A near-range lidar watches the road beside a driverless vehicle from a pod on a stalk. This part is the pod's lower shell.

Datum: stalk axis and top of its flange; x outward, y along the vehicle.
- Flange 50.8 mm, three M4 screws on a 20 mm radius, 17 mm cable bore. The screws go on into the lidar's frame, which stands inside.
- Lidar: 60 mm in diameter, looking outward and 26 degrees down, dome centre at x 100, z 86.
- Tinted panes, 66 x 42 x 1.5 mm, flush in the front and rear faces, centred at x 28, y ±73, z 74, leaning out 13.6 degrees.
- Lid: seat rises outward at 10 degrees through z 117; outline -92 to 127 along that slope, y ±85.
- No more than 188 mm outward.
- Rain and sun; water must not collect.
- 400 a year.

Rebates for panes, a flat clamped floor and openings on three sides rule out vacuum forming, so I mould the cup in ASA, which stands up to sun.

It flares upward from a floor 80 x 84 mm to the lid's outline, so the core draws straight out. The walls are about 3 mm thick. The floor, also 3 mm, is clamped between flange and frame by the three screws, so the lidar's weight doesn't hang on the plastic.

Each pane lies in a rebate about 1.35 mm deep at its middle, on a ledge about 5 mm wide, with 0.6 mm at each end and about 1.2 mm above and below. The front and rear faces twist, so panes parallel to x wouldn't be flush: the upper outer corner would stand 0.9 mm proud, and the upper inner corner would lie 0.8 mm deep, on a ledge only 0.9 mm thick. So both rebates are turned 0.9 degrees about the vertical, with their outer ends in toward y 0. A flat pane can't follow the rest of the twist: it stands at most 0.5 mm proud and lies at most 0.4 mm deep, and the ledge is about 1.3 mm thick at its thinnest. The lidar looks out through a rounded port, about 63 x 59 mm. These openings widen outward by 1 degree, for slides in the mould.

An 18 mm hole passes the cable, and three 6 mm drains lie outside the flange. A 1.5 mm radius eases the inner corner at the floor.

The part in build123d (millimetres):

```python
"""Pod cup."""

import math
from build123d import *

def tan(degrees):
    return math.tan(math.radians(degrees))


def polar(radius, degrees):
    return radius * math.cos(math.radians(degrees)), radius * math.sin(math.radians(degrees))


def circle_of(radius, count, start=0):
    return [polar(radius, start + 360 * k / count) for k in range(count)]


WALL = 3
POD_PANE, POD_PANE_AT, POD_PANE_LEAN, POD_PANE_T, POD_PANE_LAP = (66, 42), (28, 73.3, 74), 13.6, 1.5, 5
POD_PANE_TURN = 0.9  # about the vertical, outer end in toward y 0, to suit the twist of the faces
POD_SPLIT, POD_SLANT = 117, 10  # of the seam between cup and cap
POD_SCREWS, POD_DRAINS = circle_of(20, 3, 180), [(36, 0), (0, 33), (0, -33)]
STALK_BORE = 17
DOME_AT = (100, 86)
DOME_D = 60
CORNER_R = 1.5  # inside, between the walls of mouldings


def frame(u0, u1, v0, v1, radius=0):
    return [(u0, v0, radius), (u1, v0, radius), (u1, v1, radius), (u0, v1, radius)]


def outline(corners, inset=0):
    """A closed outline through corners (u, v, radius), anticlockwise, moved in by inset."""
    points, moved = [Vector(c[0], c[1]) for c in corners], []
    for k, (p, c) in enumerate(zip(points, corners)):
        a, b = (p - points[k - 1]).normalized(), (points[(k + 1) % len(points)] - p).normalized()
        shift = (Vector(-a.Y, a.X) + Vector(-b.Y, b.X)) / (1 + a.dot(b))
        radius = c[2] - math.copysign(1, a.cross(b).Z) * inset if len(c) > 2 and c[2] else 0
        moved.append((p + shift * inset, radius))
    with BuildSketch() as sketch:
        Polygon(*[p for p, _ in moved], align=None)
        for p, radius in moved:
            if radius > 0:
                fillet(sketch.vertices().sort_by_distance(p)[0], radius)
    return sketch.sketch


def discs(points, diameter):
    with BuildSketch() as sketch:
        with Locations(*points):
            Circle(diameter / 2)
    return sketch.sketch


def level(z):
    return Plane.XY.offset(z)


def along(x):
    """The plane at x, with y along and z up; it faces outward."""
    return Plane.YZ.offset(x)


def pad(plane, sketch, depth):
    extrude(plane * sketch, depth, dir=plane.z_dir)


def drafted(corners, start, depth, angle, inset=0):
    """A block that rises from a plane with draft: it narrows if the angle is positive."""
    with BuildPart() as block:
        pad(start, outline(corners, inset), depth)
        draft([f for f in block.faces() if abs(f.normal_at().dot(start.z_dir)) < 0.5], start, angle)
    return block.part


def pod_loft(rows, inset=0, drop=0):
    """A faceted body through rows (plane, inner x, outer x, half length, corner radius) about the pod's stalk."""
    with BuildPart() as body:
        loft([plane.offset(-drop) * outline(frame(x0, x1, -half, half, r), inset) for plane, x0, x1, half, r in rows], ruled=True)
    return body.part


POD_SEAM = level(POD_SPLIT).rotated((0, -POD_SLANT, 0))
POD_CUP = [(level(0), -34, 46, 42, 22), (level(52), -74, 82, 68, 26), (POD_SEAM, -92, 127, 85, 28)]
POD_WINDOWS = {way: Plane((POD_PANE_AT[0], s * POD_PANE_AT[1], POD_PANE_AT[2]), x_dir=(-s, tan(POD_PANE_TURN), 0), z_dir=(tan(POD_PANE_TURN), s, -tan(POD_PANE_LEAN))).offset(-POD_PANE_T) for way, s in (("-Y", -1), ("+Y", 1))}


def pod_cup_room():
    """The inside, with the holes in the floor."""
    with BuildPart() as room:
        add(pod_loft(POD_CUP, 3.3))
        split(bisect_by=level(WALL))
        fillet(room.faces().sort_by(Axis.Z)[0].edges(), CORNER_R)
        pad(Plane.XY, discs(POD_SCREWS, 4.5) + discs([(0, 0)], STALK_BORE + 1) + discs(POD_DRAINS, 6), WALL)
    return room.part


def pod_window(seat):
    """The opening and the pane's rebate round it, as a slide draws them along y."""
    w, h = POD_PANE[0] / 2 + 0.3, POD_PANE[1] / 2 + 0.3
    start = Plane(seat.origin, x_dir=(seat.x_dir.X, 0, 0), z_dir=(0, seat.z_dir.Y, 0)).offset(-16)
    with BuildPart() as room:
        add(drafted(frame(-w, w, -h, h, 8), start, 110, -1))
        split(bisect_by=seat)
        add(drafted(frame(-w, w, -h, h, 8), start, 110, -1, POD_PANE_LAP))
    return room.part


def dome_port():
    half = DOME_D / 2 + 1
    return drafted(frame(-half, half, DOME_AT[1] - half + 3, DOME_AT[1] + half - 1, half - 4), along(70), 110, -1)


with BuildPart() as cup:
    add(pod_loft(POD_CUP))
    add(pod_cup_room(), mode=Mode.SUBTRACT)
    add(dome_port(), mode=Mode.SUBTRACT)
    for plane in POD_WINDOWS.values():
        add(pod_window(plane), mode=Mode.SUBTRACT)

result = cup.part
```
